Dealers and fitters must be able to tell which gripper they are holding, also after it has been mounted and handled with greasy gloves. The label goes on the flat, black anodised front of the housing.

- Position: on the centre line. Measured from the gripper's underside, the free height runs from 46.5 mm, where switch holders end, to 73 mm, where an air port begins.
- Width: bolt recesses leave 33 mm free.
- Printed field: at least 14 x 12 mm.
- Must lie flat, so that hoses and cables do not catch on it.
- Surroundings: dust, traces of grease, 5 to 60 °C.
- Number: 1,000 a year, one on each gripper.

Polyester film stands grease and the temperature range, where paper would soak and tear. A self-adhesive PET label needs no holes in the housing and no screws.

At 16 x 15 mm it holds the 14 x 12 mm field with a margin of about 1 mm or more all round. It also leaves 8.5 mm to the bolt recesses on each side, so it can be placed by eye. The film is 0.1 mm thick, so there is hardly an edge for a cable to catch.

The corners have a radius of 2 mm, because a sharp corner is where a label starts to peel. A steel-rule die cuts the outline in one stroke, radii included, and is cheap enough for 1,000 a year.

The part in FreeCAD (millimetres):

```python
"""Type label, lying flat. The origin is the middle of its adhesive side; on the gripper Y points up and Z away from the housing."""

import FreeCAD as App
import Part
from FreeCAD import Vector

LABEL_W = 16
LABEL_H = 15
LABEL_R = 2
LABEL_T = 0.1

label = Part.makeBox(LABEL_W, LABEL_H, LABEL_T, Vector(-LABEL_W / 2, -LABEL_H / 2, 0))
corners = [e for e in label.Edges if e.BoundBox.ZLength > LABEL_T / 2]
label = label.makeFillet(LABEL_R, corners)

result = label
Part.show(result)
```
